The bed of a pipe cutting machine has two long box beams, 114.3 mm high, with their inner faces 522.4 mm apart, and we need the cross member that joins them. A 3 mm deck lies on top of the beams and of this member, and rails on it run 192.5 mm to each side of the middle, each bringing up to 1.2 kN down onto one member. Ten members in each machine also carry a levelling foot 110 mm off the middle: its lug, 63.5 mm wide and 19 mm thick, ends against the member's side with its centre 39 mm above the underside, and pushes up with as much as 3 kN, 32 mm out from that side. All of it is welded and painted as one frame, and slag falls on it. We need 1,620 a year.

The foot is the hard case. With 3 kN at 371 mm from one beam and 151 from the other, the bending moment is 3,000 x 0.371 x 0.151 / 0.522 = 322 N m.

I use S235 channel, 114.3 x 50.8 mm with a 4.76 mm wall, standing on edge. Its section modulus is about 33,000 mm³, so the bending stress along the member is only 10 MPa. The web is worked far harder where the lug meets it. The foot's 32 mm lever puts 3,000 x 0.03175 = 95 N m into it. Take a strip of web only as wide as the lug, held at the two flanges, 109.5 mm apart: above the lug, 63 mm from the top flange, it bends with 95 x 63 / 109.5 = 55 N m. Its section modulus is 63.5 x 4.76² / 6 = 240 mm³, so the stress is about 230 MPa, just under the 235 MPa at which S235 yields. The web beside the strip helps, so it holds, but the wall must not be made thinner. The height is chosen to match the beams: the top flange comes level with their tops and gives the deck a 50.8 mm wide seat to weld to, right under the rails. The flat back gives the foot's lug a plain face, and the open side leaves the welds inside within reach.

At 1,620 a year the piece should need one operation. It is a square saw cut at each end, 522.4 mm long, with no holes. The same piece serves with or without a foot.

The part in FreeCAD (millimetres):

```python
"""Bed tie, drawn upright: its length runs along z from one end, its back lies on y = 0, and its height runs along x, with the underside at x = -57.15."""

import FreeCAD as App
import Part
from FreeCAD import Vector

CHANNEL, FLANGE, WEB = 114.3, 50.8, 4.76
BED_W = 624

BED_TIE_L = BED_W - 2 * FLANGE
width = CHANNEL
flange = FLANGE
length = BED_TIE_L

piece = Part.makeBox(width, flange, length, Vector(-width / 2, 0, 0))
inside = Part.makeBox(width - 2 * WEB, flange, length, Vector(-width / 2 + WEB, WEB, 0))
piece = piece.cut(inside)

result = piece
Part.show(result)
```
